Datum: the outer rear face and underside of a press's controller case; distances forward and up.

- Closes the case's back and bottom in one and carries the mains inlet.
- Case: 2.5 mm walls; inside width about 105 mm at the front, which slopes back 35° from upright above a knee 44 mm up. Each side wall opens by 0.5° square to that slope, so rearward and downward. It is 110 mm deep at the bottom and 122 mm high at the back.
- Each side wall has 3.2 mm holes for 2.9 x 9.5 mm tapping screws at (92, 7), (42, 7), (7, 22) and (7, 96).
- Inlet: IEC C14 snap-in, cut-out 27.4 x 19.8 mm, centred 28 mm up and 2 mm left of the middle, seen from the front.
- Loads: pushing and pulling the mains plug.
- Inside: 230 V and a warm heat sink, which needs air.
- Required: 10,000 a year.

One L-shaped moulding leaves the whole rear of the case open for fitting the boards. It is ABS V0, because mains parts lie behind it, with 2.5 mm walls and a rounded lower corner of 14 mm radius.

It fits between the side walls with 0.15 mm of gap on each side. Behind each of the eight side holes stands a lug with a 2.35 mm blind hole, about 7.5 mm deep, in which the screw cuts its thread over nearly 7 mm. A second blind hole beside it keeps the lug's root thin, so the visible face does not sink.

The inlet snaps into its cut-out in the 2.5 mm back wall. Above it, nine slots 2.5 mm wide and 26.5 mm long let warm air out and are too narrow for a finger. Slides in the mould form the lugs' side holes.

CAD program (FreeCAD, mm):

```python
"""Case back. Back and bottom in one, with a lug behind each side screw.

The solid lies tilted: its origin is at the knee, mid-width, with y up the case's sloping front and z square out of it.
In the side view below, the case's outer rear face is at y = 346 and its underside at z = 210.
"""

from math import cos, radians, sin, tan

import FreeCAD as App
import Part
from FreeCAD import Vector

CASE_X, CASE_W, CASE_WALL, CASE_LEAN = 107, 110, 2.5, 35
CASE_FRONT, CASE_BACK, CASE_BOTTOM, CASE_KNEE, CASE_FACE, CASE_BACK_TOP = 236, 346, 210, 254, 105, 332
LEAN = radians(CASE_LEAN)
# The case's side view: (y, z) as the controller stands, with the knee at the part's origin
CASE = App.Placement(
    Vector(0, -CASE_FRONT * sin(LEAN) - CASE_KNEE * cos(LEAN), CASE_FRONT * cos(LEAN) - CASE_KNEE * sin(LEAN)),
    App.Rotation(Vector(0, sin(LEAN), -cos(LEAN)), Vector(0, cos(LEAN), sin(LEAN)), Vector(1, 0, 0)),
)
YZ = App.Placement(Vector(0, 0, 0), App.Rotation(Vector(0, 1, 0), Vector(0, 0, 1), Vector(1, 0, 0)))
XZ = App.Placement(Vector(0, 0, 0), App.Rotation(Vector(1, 0, 0), Vector(0, 0, 1), Vector(0, -1, 0)))
CORNER_R = 14
CASE_SCREWS = [(254, 217), (304, 217), (339, 232), (339, 306)]
INLET_CUT, VENT_W, VENT_L = (27.4, 19.8), 2.5, 26.5  # for an IEC 60320 C14 inlet
INLET_AT, VENTS = (105, 238), [(CASE_X + 7 * k, 300) for k in range(-4, 5)]
LUG_T = 9.2
LUG_HOLE = 7.7
LUG_CORES = (0, -4.6)


def across(points, half, plane=YZ, inset=0):
    """A profile through corners (x, y) or (x, y, radius), drawn out to both sides."""
    corners = [plane.multVec(Vector(p[0], p[1], -half)) for p in points]
    profile = Part.Face(Part.makePolygon(corners + corners[:1]))
    if inset:
        profile = profile.makeOffset2D(-inset)
    prism = profile.extrude(plane.Rotation.multVec(Vector(0, 0, 2 * half)))
    for x, y, r in (p for p in points if len(p) == 3):
        corner = plane.multVec(Vector(x, y, 0))
        edge = min(prism.Edges, key=lambda e: e.CenterOfMass.distanceToPoint(corner))
        prism = prism.makeFillet(r - inset, [edge])
    return prism


def case_form(inset=0, open_by=0):
    """The controller's outer shape; with an inset, the room in it, which can run on through the back and the bottom."""
    i = inset
    top = (CASE_FRONT + CASE_FACE * sin(LEAN), CASE_KNEE + CASE_FACE * cos(LEAN))
    fall = (top[1] - CASE_BACK_TOP) / (CASE_BACK - top[0])
    back, bottom = CASE_BACK + open_by, CASE_BOTTOM - open_by
    side = [
        (CASE_FRONT, bottom - i),
        (back + i, bottom - i, CORNER_R + i),
        (back + i, CASE_BACK_TOP - (open_by + i) * fall),
        (*top, 6),
        (CASE_FRONT, CASE_KNEE, 7),
    ]

    def rounded(edge):
        y, z, x = CASE.inverse().multVec(edge.CenterOfMass)
        return abs(x) > CASE_W / 2 - 5 and z > bottom + 14 and y < back - 1

    form = across(side, CASE_W, CASE, inset).common(case_sides(inset))
    return form.makeFillet(3.5 - inset, [e for e in form.Edges if rounded(e)])


def case_sides(inset=0):
    """Between the side walls, which open by half a degree toward the back."""
    near = CASE_W / 2 - inset
    far = near + 150 * tan(radians(0.5))
    return across([(-far, -150), (far, -150), (near, 0.01), (near, 5), (-near, 5), (-near, 0.01)], 200, XZ)


def on_side(side, y, z):
    """A place on the case's right (1) or left (-1) wall, its z pointing out."""
    p = CASE.multVec(Vector(y, z, 0))
    return App.Placement(
        Vector(side * (CASE_W / 2 - p.z * tan(radians(0.5))), p.y, p.z),
        App.Rotation(Vector(0, 1, 0), side * 89.5),
    )


SIDE_SCREWS = [on_side(s, *at) for s in (1, -1) for at in CASE_SCREWS]


def back_room(inset=CASE_WALL):
    """All that lies above the case's bottom and before its back."""
    y, z = CASE_BACK - inset, CASE_BOTTOM + inset
    return across([(50, z), (y, z, CORNER_R - inset), (y, 520), (50, 520)], 2 * CASE_W, CASE)


def back_openings():
    """The inlet's window and the vents, cut through the back wall."""
    outside = App.Placement(
        CASE.multVec(Vector(CASE_BACK + 1, 0, -CASE_X)),
        App.Rotation(Vector(1, 0, 0), Vector(0, cos(LEAN), sin(LEAN)), Vector(0, -sin(LEAN), cos(LEAN))),
    )
    x, y = INLET_AT
    w, h = INLET_CUT
    openings = [Part.makeBox(w, h, 4, Vector(x - w / 2, y - h / 2, 0))]
    r = VENT_W / 2
    for x, y in VENTS:
        low, high = y - VENT_L / 2 + r, y + VENT_L / 2 - r
        slot = Part.Wire([
            Part.LineSegment(Vector(x + r, low, 0), Vector(x + r, high, 0)).toShape(),
            Part.Arc(Vector(x + r, high, 0), Vector(x, high + r, 0), Vector(x - r, high, 0)).toShape(),
            Part.LineSegment(Vector(x - r, high, 0), Vector(x - r, low, 0)).toShape(),
            Part.Arc(Vector(x - r, low, 0), Vector(x, low - r, 0), Vector(x + r, low, 0)).toShape(),
        ])
        openings.append(Part.Face(slot).extrude(Vector(0, 0, 4)))
    openings = Part.makeCompound(openings)
    openings.Placement = outside
    return openings


def lug(place):
    """A lug behind a side screw, its inner end leaning a little."""
    x, y, z = place.Base
    side = 1 if x > 0 else -1
    end = abs(x) - CASE_WALL - LUG_T
    body = across([(y - 3.8, z - 20), (y + 3.8, z - 20), (y + 3.3, z + 3.5, 3), (y - 3.3, z + 3.5, 3)], CASE_W)
    reach = [(side * (end + 0.01 * dz), z + dz) for dz in (-30, 10)]
    reach += [(side * CASE_W, z + 10), (side * CASE_W, z - 30)]
    return body.common(across(reach, 200, XZ))


def lug_holes(place):
    """The screw's blind hole, and one below it that keeps the lug's root thin."""
    depth = CASE_WALL + LUG_HOLE
    inward = place.Rotation.multVec(Vector(0, 0, -1))
    return [
        Part.makeCone(
            2.35 / 2, 2.35 / 2 - depth * tan(radians(0.5)), depth, place.Base + Vector(0, 0, z), inward
        )
        for z in LUG_CORES
    ]


room = back_room()
for place in SIDE_SCREWS:
    room = room.cut(lug(place))

back = case_form(CASE_WALL + 0.15, 10).common(case_form()).cut(room)
for place in SIDE_SCREWS:
    for hole in lug_holes(place):
        back = back.cut(hole)

result = back.cut(back_openings()).removeSplitter()
Part.show(result)
```
